Design the point where a crane sling's shackle takes hold of a 1,050 kg transformer, reckoned at 1,200 kg for lifting. Four of them stand on top of the upper frame tubes, which are 50 mm wide with 6 mm walls and 9 mm corner radii. Slings may lean 30° from vertical in any direction and any two points may have to carry everything, so one point sees 6 kN upward with 3.5 kN sideways. The shackle's pin is up to 20 mm thick. Nothing may stand more than 180 mm above the tube. The works makes 1,200 of these a year.

A sideways pull bends the lug at its foot, so the foot is the widest part. I cut a tapered plate from 10 mm S355 by laser: 76 mm wide at the base, 50 at the top and 62 high. It is welded all round to the tube's flat top, along the tube.

A 22 mm hole, centred 37 mm up, passes the shackle pin and leaves 14 mm of steel above it.

The pin bears at the top of the hole, 48 mm above the weld. If all 3.5 kN acts across the plate, the moment is 168 N m on a section modulus of 76 × 10² / 6 = 1,267 mm³. That is 133 MPa, and the upward pull adds 8. Beside the hole 38 × 10 mm remain, so straight tension there is only 16 MPa. The top corners are rounded to 3 mm to spare slings and hands.

The part in CadQuery (millimetres):

```python
"""Lifting lug, drawn lying flat: X runs along the tube, Y is up from the tube's top, and Z is the plate's thickness.
The origin is the middle of the foot, on one face of the plate."""

import cadquery as cq

EYE_BASE = 76
EYE_TOP = 50
EYE_H = 62
EYE_T = 10
EYE_D = 22
EYE_HOLE_H = 37

result = (
    cq.Workplane("XY")
    .polyline([(-EYE_BASE / 2, 0), (EYE_BASE / 2, 0), (EYE_TOP / 2, EYE_H), (-EYE_TOP / 2, EYE_H)])
    .close()
    .extrude(EYE_T)
    .edges("|Z and >Y")
    .fillet(3)
    .cut(cq.Workplane("XY").center(0, EYE_HOLE_H).circle(EYE_D / 2).extrude(EYE_T))
)
```
